In a servo's gear train, this wheel passes torque to the last pinion, on which it is mounted. Heights are from that pinion's shoulder.

- Seat on the pinion: 4.22 mm, knurled, 58 HRC, 1.7 mm long; its end must stand proud of the wheel as a thrust face.
- Driving pinion: hardened steel, 15 teeth, module 0.4, 20 degrees, shift +0.35, at 9.6 mm, with teeth from -2.3 to 1.7 mm. Ratio 2.2.
- Free height: from -0.4 mm, where another wheel turns, to 1.8 mm, where a fixed boss begins.
- A 6.6 mm shaft stands 10.4 mm from the axis.
- Stall torque 0.155 N m, reversing; 600 rpm; greased.
- Yearly need: 20,000.

The ratio gives 33 teeth, and the shift of -0.35 keeps the standard centre distance. The tip diameter is then 13.7 mm, which passes the neighbouring shaft by about 0.25 mm.

The wheel is a plain disc 1.6 mm thick, so the seat stands 0.1 mm through it. The teeth carry 155 / 6.6 = 23 N, with a contact stress of about 890 MPa. Aluminium would still see some 640 MPa, more than its yield strength, so the wheel is steel.

I use 42CrMo4 as sold, at about 30 HRC. It can be hobbed without later heat treatment, and it is soft enough for the pinion's hard knurl to bite. The 4.2 mm bore is 0.02 mm tight on the seat, with a chamfer on the side that goes on first.

The part in build123d (millimetres):

```python
"""Third wheel. The chamfered side, at z = 0, goes against the pinion's shoulder."""

import math
from build123d import *

STAGES = [(0.3, 12, 51, 0.4, 0.02), (0.3, 14, 50, 0.25, 0.02), (0.4, 15, 33, 0.35, 0.01), (0.4, 13, 39, 0.3, 0.01)]
PRESSURE_ANGLE = 20
EDGE = 0.15
WHEEL_BORE_D = 4.2
THIRD_WHEEL_H = 1.6
ON_FLOOR = (Align.CENTER, Align.CENTER, Align.MIN)


def polar(radius, angle):
    return radius * math.cos(math.radians(angle)), radius * math.sin(math.radians(angle))


def wheel(stage):
    module, _, teeth, shift, backlash = STAGES[stage]
    return module, teeth, -shift, backlash


def tip_d(module, teeth, shift, *_):
    return module * (teeth + 2 + 2 * shift)


def involute(module, teeth, shift, backlash, root_blend=0):
    """A spur gear's outline, with a tooth on +x."""
    pressure, pitch_r = math.radians(PRESSURE_ANGLE), module * teeth / 2
    base_r, tip_r = pitch_r * math.cos(pressure), tip_d(module, teeth, shift) / 2
    root_r = tip_r - 2.25 * module
    blend_top_r, blend_angle = math.sqrt(root_r * (root_r + 2 * root_blend)), math.degrees(math.asin(root_blend / (root_r + root_blend)))
    foot_r = max(base_r, blend_top_r)
    thickness = module * (math.pi / 2 + 2 * shift * math.tan(pressure)) - backlash

    def half(r):
        roll = math.acos(min(base_r / r, 1))
        return math.degrees(thickness / (2 * pitch_r) + math.tan(pressure) - pressure - math.tan(roll) + roll)

    step, flank = 360 / teeth, (foot_r, foot_r + 0.4 * (tip_r - foot_r), tip_r)
    half_root = half(foot_r) + blend_angle
    with BuildSketch() as outline:
        with BuildLine():
            for at in (k * step for k in range(teeth)):
                for side in (-1, 1):
                    if root_blend:
                        RadiusArc(polar(root_r, at + side * half_root), polar(blend_top_r, at + side * half(foot_r)), -side * root_blend)
                    if foot_r > blend_top_r:
                        Line(polar(blend_top_r, at + side * half(foot_r)), polar(foot_r, at + side * half(foot_r)))
                    ThreePointArc(*[polar(r, at + side * half(r)) for r in flank])
                ThreePointArc(*[polar(tip_r, at + side * half(tip_r)) for side in (-1, 0, 1)])
                ThreePointArc(*[polar(root_r, at + a) for a in (half_root, step / 2, step - half_root)])
        make_face()
    return outline.sketch


with BuildPart() as gear:
    extrude(involute(*wheel(2)), amount=THIRD_WHEEL_H)
    Cylinder(WHEEL_BORE_D / 2, THIRD_WHEEL_H, align=ON_FLOOR, mode=Mode.SUBTRACT)
    Cone(WHEEL_BORE_D / 2 + EDGE, WHEEL_BORE_D / 2, EDGE, align=ON_FLOOR, mode=Mode.SUBTRACT)

result = gear.part
```
